This small carrier holds the rubber seal of an air valve. Two are needed per gripper, 1,000 a year, and the same part must work facing either way on its shaft.

- Seal: a bought NBR washer, 4 mm inside, 7.5 mm outside, 2 mm thick.
- Shaft: a 4 mm spigot, 2.8 mm long, in front of a 5.2 mm shoulder. An M2.5 screw in its end has a captive washer, 6 × 0.6 mm.
- Seats: flat faces round a hole, 6.8 mm in one valve and 5.8 mm in the other.
- The tighter of the two bores round it is 10.8 mm, and air must flow past.
- The valve closes with about 50 N at 5 bar, many times an hour. The seal may be squeezed by 20% and no more, and has to stay put in the air stream.

To protect the rubber, metal has to take the closing force. The seal therefore sits in a pocket 1.6 mm deep and stands 0.4 mm proud, which is 20% of its thickness. If it is squeezed that far, the rim meets the seat and stops it.

Rubber needs room to spread, so the pocket is 8.4 mm across for a 7.5 mm seal; round the spigot the seal fills 92% of it. The outside is 10 mm, which leaves a 0.8 mm rim and 0.4 mm a side for air in the tighter bore.

The whole height is 2.8 mm, flush with the spigot, so the screw's washer or the shaft's shoulder overlaps the seal's bore, whichever way the part faces. The 4.1 mm hole centres it. It is turned in brass from one end: face, bore, pocket, part off.

CAD program (CadQuery, mm):

```python
"""Poppet. A cup that holds the seal; its pocket faces the shaft's end in the valve with the 6.8 mm seat, and the shaft's shoulder in the one with the 5.8 mm seat."""

import cadquery as cq

POPPET_D, POPPET_H, POPPET_POCKET_D, POPPET_POCKET_H, POPPET_PLAY = 10, 2.8, 8.4, 1.6, 0.1  # its rim meets the seat when the seal is squeezed 20%
SEAL_BORE = 4

poppet = (
    cq.Workplane("XY")
    .circle(POPPET_D / 2)
    .extrude(POPPET_H)
    .faces(">Z")
    .workplane()
    .cboreHole(SEAL_BORE + POPPET_PLAY, POPPET_POCKET_D, POPPET_POCKET_H)
)

result = poppet
```
